The upper left saw of a tenoning machine tilts its blade downward by up to 45 degrees. This part carries the saw's motor and swivels on the flat face of an iron slide. Positions are from the swivel's axis with the saw upright. Seen from the motor, the blade is on the left.

- A 20 mm pin stands 13 mm out of the slide.
- The slide has two M10 threads for locking, on a radius of 87 mm and 22.5 degrees from the vertical: the upper one toward the blade, the lower one away from it.
- The motor's flat pad has four M8 threads, 100 mm apart along the arbor and 56 mm across, centred on the axis.
- A tilting screw pulls on a nut that must turn in this part, 111 mm toward the blade and 46 mm up. The nut's body is 20 mm, its head 24 x 4 mm, on the slide's side.
- The head's weight turns the part with about 13 N·m (estimate).
- Tilt must stop at 0 and 45 degrees.
- 60 a year.

The plate slides on the iron face while it tilts, so nothing may stand out behind it. It is 15 mm thick: the motor's M8 heads sink 9 mm into the back and keep 6 mm of steel under them, and the tilt nut's head sinks 4.5 mm.

S235 plate is laser-cut, then ground on both faces, which keeps the motor parallel to the slide. The holes are drilled in a jig, and the curved slots milled about the pin's hole.

The plan is a 200 mm disc trimmed to 140 mm, with a 36 mm wide ear for the tilt nut. Two slots, 11 mm wide on the 87 mm radius, take the lock bolts. They span 44.3 degrees between end centres; the bolts' play adds the rest, so the slots' ends stop the tilt at 0 and 45 degrees.

With only 5 kN in each bolt and a friction of 0.15, the lock holds 2 x 5000 x 0.15 x 0.087 = 130 N·m, ten times the head's 13.

The part in build123d (millimetres):

```python
"""Swivel plate left. The origin is on the swivel's axis, in the face that lies on the slide.

z points to the motor; in the finished part x points away from the blade, and y up.
"""

import math
from functools import cache
from typing import NamedTuple
from build123d import *

LEFT, RIGHT = -1, 1
CLEAR = {4: 4.5, 5: 5.5, 6: 6.6, 8: 9, 10: 11, 12: 13.5, 16: 17.5}  # ISO 273 clearance holes
DRILL_POINT = 140
SWIVEL_PIN, SWIVEL_D, SWIVEL_W, SWIVEL_T, SWIVEL_BOLT_R, TILT = 20, 200, 140, 15, 87, 45
TILT_ARM = 120
TILT_EAR_D = 36
TILT_NUT_D = 20
TILT_NUT_HEAD_D = 24
TILT_NUT_HEAD_T = 4
SAW_PAD_SCREWS = [(a, b) for a in (-50, 50) for b in (-28, 28)]  # along, across
X = Vector(1, 0, 0)
Z = Vector(0, 0, 1)


def polar(r, angle):
    return r * math.cos(math.radians(angle)), r * math.sin(math.radians(angle))


def about(width, middle=0):
    return middle - width / 2, middle + width / 2


def outline(plane, points):
    """A closed polygon on a plane; a third number rounds that corner."""
    with BuildSketch(plane) as sketch:
        with BuildLine():
            Polyline(*[p[:2] for p in points], close=True)
        make_face()
        for u, v, radius in (p for p in points if len(p) == 3):
            fillet(sketch.vertices().sort_by_distance((u, v, 0))[0], radius)
    return sketch.sketch


def turned(points, mode=Mode.ADD):
    """A profile of (diameter, z) points revolved about z."""
    revolve(outline(Plane.XZ, [(p[0] / 2, *p[1:]) for p in points]), Axis.Z, mode=mode)


class Holes(NamedTuple):
    """Like holes: the middles of their mouths, the way into the metal, and their finished diameter and depth."""

    kind: str  # drilled, tapped or reamed; with a flat floor, sunk or (as a fit) bored
    places: list
    way: Vector
    d: float
    depth: float
    blind: bool = False
    pitch: float = 0
    point: float = DRILL_POINT
    lead: float = 0  # chamfer at the mouth

    def pilot(self):
        """Diameter, full depth and length of point of the drill that starts the hole."""
        under, past = {"tapped": (self.pitch, 2 * self.pitch), "reamed": (0.2, 2)}.get(self.kind, (0, 0))
        d = round(self.d - under, 1)
        return d, self.depth + past * self.blind, d / 2 / math.tan(math.radians(self.point / 2))


def clearance(places, way, screw, depth):
    return Holes("drilled", places, way, CLEAR[screw], depth)


def drill(table):
    for row in table.values():
        d, depth, point = row.pilot()
        floor = [(d, row.depth), (d, depth), (0, depth + point)] if row.blind else [(0, row.depth)]
        with BuildPart(mode=Mode.PRIVATE) as hole:
            turned(list(dict.fromkeys([(0, 0), (row.d + 2 * row.lead, 0), (row.d, row.lead), (row.d, row.depth), *floor])))
        with Locations(*[Plane(p, z_dir=row.way).location for p in row.places]):
            add(hole.part, mode=Mode.SUBTRACT)


def handed(side):
    if side == LEFT:
        mirror(about=Plane.YZ, mode=Mode.REPLACE)


def tilt_nut_at(tilt=0):
    """(away from the blade, upward) from the swivel's axis."""
    return Vector(polar(TILT_ARM, 180 - TILT / 2 + tilt))


def swivel_ear(shift):
    """The ear's middle as first drawn, with x toward the blade and y up; the left plate is then mirrored. A plate with a shift, which this one lacks, has x away from the blade and y downward."""
    x, y, _ = tilt_nut_at()
    return Vector(x, -y) if any(shift) else Vector(-x, y)


def swivel_holes(shift):
    screws, ear = [Vector(at) + shift for at in SAW_PAD_SCREWS], [swivel_ear(shift)]
    return {"pin": Holes("reamed", [(0, 0, 0)], Z, SWIVEL_PIN, SWIVEL_T), "tilt nut": Holes("reamed", ear, Z, TILT_NUT_D, SWIVEL_T),
            "head of the tilt nut": Holes("sunk", ear, Z, TILT_NUT_HEAD_D + 2, TILT_NUT_HEAD_T + 0.5),
            "motor screws": clearance(screws, Z, 8, SWIVEL_T), "screw heads": Holes("sunk", screws, Z, 14, 9)}


def swivel_slots(width):
    sweep = TILT - math.degrees((CLEAR[10] - 10) / SWIVEL_BOLT_R)  # the slots' ends stop the tilt
    with BuildSketch() as slots:
        for middle in (90, 270):
            SlotArc(Edge.make_three_point_arc(*[polar(SWIVEL_BOLT_R, middle + k * sweep / 2) for k in (-1, 0, 1)]), width)
    return slots.sketch


@cache
def make_swivel_plate(shift=(0, 0), side=RIGHT):
    with BuildPart() as plate:
        with BuildSketch() as plan:
            Circle(SWIVEL_D / 2)
            with Locations(X * shift[0]):
                Rectangle(SWIVEL_W, SWIVEL_D, mode=Mode.INTERSECT)
            fillet(plan.vertices().filter_by(lambda corner: abs(corner.X) > 1), 10)
            ear = swivel_ear(shift)
            SlotCenterPoint(ear / 2, ear, TILT_EAR_D)
            fillet(plan.vertices().filter_by_position(Axis.X, *about(1, shift[0] + math.copysign(SWIVEL_W / 2, ear.X))).sort_by_distance(ear / 2)[:2], 8)
            add(swivel_slots(CLEAR[10]), mode=Mode.SUBTRACT)
        extrude(amount=SWIVEL_T)
        drill(swivel_holes(shift))
        handed(side)
    return plate.part


result = make_swivel_plate(side=LEFT)
```
